An air gun's tank and valve slide up and down together on this upright back plate; 20 are made a year. Sizes are from its lower edge and centre line. Behind it are four guide blocks, 30 mm either side, at heights 131 and 461, each with four M3 threads 25 mm apart across and 20 mm in height. In front, a shelf has M6 threads at height 11, 14 and 42 mm either side, and its two stiffeners an M5 thread each at height 58, 53 mm out. An upper shelf, whose top is at 502, has M6 threads at 494.5, 20 and 40 mm either side. A cylinder pushes 1,180 N down on the upper shelf, 19 mm in front of the plate. The lower shelf takes it 59 mm in front. The tank passes 8 mm from the front face. Damp air.

The plate carries the cylinder's force from the upper shelf to the lower one. Because the force leaves 59 mm in front, 64 mm from the middle of the thickness, the plate bends by 1,180 x 0.064 = 76 N m near its lower end. At 10 mm thick and 160 mm wide, less the holes, that is about 33 MPa, low for 6061-T6. The 40 mm between the two lines of force also tips the plate by 47 N m. The blocks, 330 mm apart, take that with about 70 N each.

The height of 505 mm just covers the upper shelf. All 26 holes are simple through holes. The shelf and stiffener screws come from behind and are countersunk, so the back stays flush. The M3 screws come from the front, sunk 3.5 mm, so no head reaches toward the tank.

A flat part like this is quickest cut by laser from plate, then drilled and anodised. Milling it from a block with its shelves would turn most of the metal into chips.

The part in CadQuery (millimetres):

```python
"""Tank plate, lying on its back: x from the centre line, y up from the lower edge, z from the back to the front.

RUNNER_LEVELS, PLATE_Z and TOP_SHELF_Z are heights above the floor; PLATE_Z is the plate's lower edge.
"""

import cadquery as cq

BOTH = (-1, 1)
METRIC = {3: (3.4, 6), 5: (5.5, 9.5), 6: (6.6, 11)}  # clearance hole, counterbore
CELL = 30
RUNNER_BOLTS = (25, 20)
RUNNER_LEVELS = (1255, 1585)
PLATE_W, PLATE_H, PLATE_T, PLATE_Z = 160, 505, 10, 1124
SHELF, TOP_SHELF, TOP_SHELF_Z = (120, 112, 22), (100, 85, 15), 1611
CHEEK_T = 10
CHEEK_X = (SHELF[0] - CHEEK_T) / 2 - 2


def corners(a, b):
    return [(i * a / 2, j * b / 2) for i in BOTH for j in BOTH]


def row(count, pitch):
    return [(k - (count - 1) / 2) * pitch for k in range(count)]


SHELF_BOLTS = [(x, SHELF[2] / 2) for x in row(4, 28)]
TOP_SHELF_BOLTS = [(x, TOP_SHELF[2] / 2) for x in (-40, -20, 20, 40)]
CHEEK_BOLT_Z = 36
PLATE_RUNNER_SCREWS = [(s * CELL + x, z - PLATE_Z + y) for s in BOTH for z in RUNNER_LEVELS for x, y in corners(*RUNNER_BOLTS)]
PLATE_CHEEK_SCREWS = [(s * CHEEK_X, SHELF[2] + CHEEK_BOLT_Z) for s in BOTH]
PLATE_TOP_SCREWS = [(x, TOP_SHELF_Z - PLATE_Z + z) for x, z in TOP_SHELF_BOLTS]

front = cq.Workplane("XY", origin=(0, 0, PLATE_T))
# Seen from behind, x runs the other way; the countersunk rows are symmetric about the centre line.
back = cq.Workplane(cq.Plane(origin=(0, 0, 0), xDir=(-1, 0, 0), normal=(0, 0, -1)))

result = (
    cq.Workplane("XY")
    .box(PLATE_W, PLATE_H, PLATE_T, centered=(True, False, False))
    .edges("|Z")
    .fillet(3)
    .copyWorkplane(front)
    .pushPoints(PLATE_RUNNER_SCREWS)
    .cboreHole(METRIC[3][0], METRIC[3][1], 3.5)
    .copyWorkplane(back)
    .pushPoints(SHELF_BOLTS + PLATE_TOP_SCREWS)
    .cskHole(METRIC[6][0], 2.24 * 6, 90)
    .copyWorkplane(back)
    .pushPoints(PLATE_CHEEK_SCREWS)
    .cskHole(METRIC[5][0], 2.24 * 5, 90)
)
```
